A mecanum wheel has two star-shaped steel side plates that carry its rollers; the hub joins them to the drive shaft. The plates' inner faces are 54 mm apart. Each has a 90 mm bore and six 4.5 mm holes on a 102 mm circle. The shaft is 20 mm, with a 6 mm key 14 mm long near its outer end, and gives up to 25 N m. From the inner side a fixed bearing housing reaches into the wheel: its flange, 82 mm across, ends level with the inner plate's seat, and its 52 mm body goes on 38 mm further. A spacer ring on the shaft, which the hub bears on, ends 1 mm beyond that body. The shaft ends 1.5 mm beyond the outer plate's seat, and a 34 mm washer screwed to its end clamps the hub against the ring. The wheel carries 790 N indoors, and 80 hubs a year are wanted.

The hub has to reach round the bearing housing, so it is a cup: an 85 mm bore from the inner side, closed by a 17 mm web that sits on the shaft. This lets the bearing housing reach into the wheel.

It is turned from 6061-T6 from both ends. Spigots of 89.6 mm centre the plates. Two 112 mm flanges, 9 mm thick, seat them and have six M4 threads each; between them the outside drops to 94 mm, which leaves a 4.5 mm wall.

At 25 N m the key presses with 2.5 kN. On its 8 mm straight length and 2.5 mm of height in the hub that is 125 MPa, under half of the alloy's yield. Six 18 mm holes lighten the web, and the broached keyway falls between two of them, where the metal round the bore is whole.

The model, in CadQuery:

```python
"""Wheel hub. z runs outward along the shaft, and the inner plate's seat lies at z = 7."""

import cadquery as cq

WHEEL_X = 248
RAIL_X = 214
WHEEL_MID = WHEEL_X - RAIL_X
PLATE_HALF = 27
PLATE_BORE = 90
HUB_D, HUB_WAIST, HUB_BORE, HUB_FLANGE, HUB_SPIGOT, HUB_WEB = 112, 94, 85, 9, 2, 17
HUB_SCREWS, HUB_CIRCLE, HUB_HOLE_D, HUB_HOLE_CIRCLE = 6, 102, 18, 56
HUB_IN, HUB_OUT = WHEEL_MID - PLATE_HALF, WHEEL_MID + PLATE_HALF
HUB_FACE = HUB_OUT + HUB_SPIGOT
SHAFT_D = 20
HUB_KEY = (6, 14)
SPIGOT_D = PLATE_BORE - 0.4
KEY_DEPTH = {6: (3.5, 2.8), 5: (3, 2.3)}  # DIN 6885: in the shaft, in the hub


def level(z):
    """A workplane across the shaft at height z."""
    return cq.Workplane("XY", origin=(0, 0, z))


web_z = HUB_FACE - HUB_WEB

# Flanges, spigots and waist
spigots = (
    level(HUB_IN - HUB_SPIGOT)
    .circle(SPIGOT_D / 2)
    .extrude(HUB_FACE - HUB_IN + HUB_SPIGOT)
    .edges("%CIRCLE")
    .chamfer(0.5)
)
waist = (
    level(HUB_IN + HUB_FLANGE)
    .circle(HUB_D / 2 + 1)
    .circle(HUB_WAIST / 2)
    .extrude(HUB_OUT - HUB_IN - 2 * HUB_FLANGE)
)
hub = (
    level(HUB_IN)
    .circle(HUB_D / 2)
    .extrude(HUB_OUT - HUB_IN)
    .edges("%CIRCLE")
    .chamfer(0.5)
    .union(spigots)
    .cut(waist)
)

# Bore up to the web, and the shaft's hole through it
bore = level(HUB_IN - HUB_SPIGOT).circle(HUB_BORE / 2).extrude(web_z - HUB_IN + HUB_SPIGOT)
shaft = level(HUB_IN).circle(SHAFT_D / 2).extrude(HUB_FACE - HUB_IN)
shaft_rim = cq.selectors.BoxSelector(
    (-SHAFT_D / 2 - 1, -SHAFT_D / 2 - 1, web_z - 1),
    (SHAFT_D / 2 + 1, SHAFT_D / 2 + 1, web_z + 1),
    boundingbox=True,
)
hub = hub.cut(bore).cut(shaft).edges(shaft_rim).chamfer(0.5)

# Keyway, screw holes and lightening holes
keyway = level(HUB_IN).box(
    SHAFT_D / 2 + KEY_DEPTH[HUB_KEY[0]][1], HUB_KEY[0], HUB_FACE - HUB_IN, centered=(False, True, False)
)
screws = (
    level(HUB_IN)
    .polarArray(HUB_CIRCLE / 2, 0, 360, HUB_SCREWS)
    .circle(4 / 2)
    .extrude(HUB_OUT - HUB_IN)
)
lightening = (
    level(web_z)
    .polarArray(HUB_HOLE_CIRCLE / 2, 30, 360, 6)
    .circle(HUB_HOLE_D / 2)
    .extrude(HUB_WEB)
)

result = hub.cut(keyway).cut(screws).cut(lightening)
```
